Inside each driven wheel of a small rover, this part holds the gearmotor and is the journal on which the wheel turns. Distances run outward along the axle from the tyre's middle plane. A steel bracket's face is at -16, with four holes for M2.5 screws on a 15.3 mm radius, which reach 6.1 mm past that face. The motor is 25 mm across; its front is at +6, with a 7 mm boss standing 2.5 mm out and two M3 threads 17 mm apart. The wheel's plastic hub has a 36 mm bore from -5 to +12, closed beyond that except for a 14 mm hole. The wheel turns at 11 rpm and carries up to 70 N when a visitor leans on the rover. Yearly need: 80.

One piece has to locate the motor and carry the wheel, so its bore and running face must be concentric. I turn both in one chucking from 6061-T6 bar; a plastic hub runs well on it at this speed.

The outside is 35.85 mm, which gives the hub 0.15 mm of play. It reaches from the bracket to +8 mm, so it lies right under the tyre's middle, and the pressure is only 70/(36 x 11.4) = 0.17 MPa. The motor slides into a 25.2 mm bore against a 2 mm end wall. That wall has a hole for the boss and two for the motor's screws, whose heads still fit inside the hub.

The tube wall is 5.3 mm thick because it must take the M2.5 threads from the bracket: at 15.3 mm radius they leave about 1.4 mm of metal on either side. A 0.8 mm chamfer leads the hub on.

CAD program (build123d, mm):

```python
"""Motor sleeve. Holds the gearmotor inside the wheel; the hub runs on it."""

from math import cos, radians, sin
from build123d import *

RUN = 0.05                                      # play of a running fit, off the shaft
PITCH = {1.6: 0.35, 2: 0.4, 2.5: 0.45, 3: 0.5, 4: 0.7, 5: 0.8, 6: 1, 8: 1}      # the M8 is a fine thread
CLEAR = {2: 2.4, 2.5: 2.9, 3: 3.4, 4: 4.5, 5: 5.5}
SIDES = (-1, 1)
SLEEVE_D, SLEEVE_START, SLEEVE_END, SLEEVE_SCREW_R = 36, -16, 8, 15.3
MOTOR_D = 25
MOTOR_FACE = 6
MOTOR_SCREW_R = 8.5
MOTOR_BOSS = 7
BRACKET_T = 1.9
UP, DOWN = (0, 0, 1), (0, 0, -1)
BASE = (Align.CENTER, Align.CENTER, Align.MIN)


def polar(r, angle):
    return r * cos(radians(angle)), r * sin(radians(angle))


def circle_of(r, count, start=0):
    return [polar(r, start + k * 360 / count) for k in range(count)]


def outline(points):
    """A polygon through (x, y) or (x, y, corner radius)."""
    with BuildSketch() as sketch:
        with BuildLine():
            Polyline(*[p[:2] for p in points], close=True)
        make_face()
        for x, y, r in (p for p in points if len(p) > 2 and p[2]):
            fillet(sketch.vertices().sort_by_distance((x, y, 0))[0], r)
    return sketch.sketch


def turned(profile, mode=Mode.ADD):
    """Revolves (radius, z) about the z axis."""
    revolve(Plane.XZ * outline(profile), Axis.Z, mode=mode)


def pegs(places, way, d, length, mode=Mode.ADD):
    with Locations(*[Plane(p, z_dir=way) for p in places]):
        Cylinder(d / 2, length, align=BASE, mode=mode)


def holes(places, way, d, depth):
    pegs(places, way, d, depth, Mode.SUBTRACT)


def tapped(places, way, d, engaged):
    """Blind threads for screws that go in by engaged."""
    thread = round(engaged + 1.6 * PITCH[d], 1)
    holes(places, way, d, thread)
    holes(places, way, d - PITCH[d], thread + 2 * PITCH[d])


def at_z(points, z):
    return [(x, y, z) for x, y in points]


SLEEVE_SCREWS = circle_of(SLEEVE_SCREW_R, 4, 45)

r, bore = (SLEEVE_D - 3 * RUN) / 2, (MOTOR_D + 0.2) / 2
with BuildPart() as sleeve:
    turned([(bore + 0.3, SLEEVE_START), (r, SLEEVE_START), (r, SLEEVE_END - 0.8), (r - 0.8, SLEEVE_END), (MOTOR_BOSS / 2 + 0.05, SLEEVE_END), (MOTOR_BOSS / 2 + 0.05, MOTOR_FACE),
            (bore, MOTOR_FACE), (bore, SLEEVE_START + 0.3)])
    holes([(s * MOTOR_SCREW_R, 0, SLEEVE_END) for s in SIDES], DOWN, CLEAR[3], SLEEVE_END - MOTOR_FACE)
    tapped(at_z(SLEEVE_SCREWS, SLEEVE_START), UP, 2.5, 8 - BRACKET_T)

result = sleeve.part
```
